A rocker in a hand-cranked toy has to swing 12.1° each way, once for each turn of the camshaft. Design the piece on the shaft that drives it, both up and down.

Datum: the shaft's axis. The rocker's pivot is 17.5 mm in front at the same height. The rocker is 4.4 mm thick, with a slot 16.25 mm wide along its length for your part to run in. The shaft is 6 mm in diameter with two flats 4.6 mm apart. Seen from the right (rear of the toy to your right) and with the flats level, your part's offset must point to the rear and 50° down. Bearing ribs on both sides stand 5 mm apart. Load at the rocker is about 24 N mm; speed is up to 60 rpm, dry. Make 100 a year.

The swing sets the offset: 17.5 × sin 12.1° = 3.7 mm. A round disc with that offset fills the slot at every angle, so it pushes up and pulls down without a spring.

A diameter of 16 mm leaves 0.25 mm in the slot. The thinnest wall beside the shaft is then 8 − 3.7 − 3.1 = 1.2 mm. The force is greatest when the offset points at the pivot. Dry rubbing in the slot, with a friction coefficient of about 0.3, then also holds the rocker back, 8 mm off its centre line, but the force is still only 24 / (17.5 − 3.7 − 0.3 × 8) = 2.1 N. It asks 2.1 × 3.7 = 8 N mm of the shaft, and the rubbing on the disc adds 0.3 × 2.1 × 8 = 5 N mm: about 13 N mm in all.

The hole copies the shaft's flats with 0.1 mm all round, and these fix the timing, though the piece also fits half a turn out, or turned over with its offset 80° or 100° out, and must be checked. Thickness is 4.4 mm like the rocker's, which leaves 0.3 mm to each rib. I print it flat and solid in PLA, with 0.15 mm layers, so that the running edge is an upright wall. Chamfers of 0.4 mm help it into the slot.

The part in CadQuery (millimetres):

```python
"""Eccentric. ."""

from math import atan, cos, degrees, radians, sin
import cadquery as cq

glue = 0.1  # gap all round the shaft in the keyed hole; this part isn't glued
lead_in = 0.4
shaft_y, shaft_d, shaft_flat = -4.5, 6, 2.3
stroke = 26
rocker_y = -22
rocker_t = 4.4
stair_pin_y = 38.5
eccentric_d = 16
eccentric_phase = 140


def polar(r, angle):
    return r * cos(radians(angle)), r * sin(radians(angle))


def shaft(length, gap=0):
    """The main shaft: two flats key its hubs."""
    flats = cq.Workplane("YZ").rect(2 * shaft_d, 2 * (shaft_flat + gap)).extrude(length)
    return cq.Workplane("YZ").circle(shaft_d / 2 + gap).extrude(length).intersect(flats)


rocker_swing = degrees(atan(stroke / 2 / (stair_pin_y - rocker_y)))
throw = (shaft_y - rocker_y) * sin(radians(rocker_swing))
eccentric_at = polar(throw, 90 - eccentric_phase)

eccentric = (
    cq.Workplane("YZ")
    .center(*eccentric_at)
    .circle(eccentric_d / 2)
    .extrude(rocker_t)
    .edges("%CIRCLE")
    .chamfer(lead_in)
    .cut(shaft(rocker_t, glue))
)

result = eccentric
```
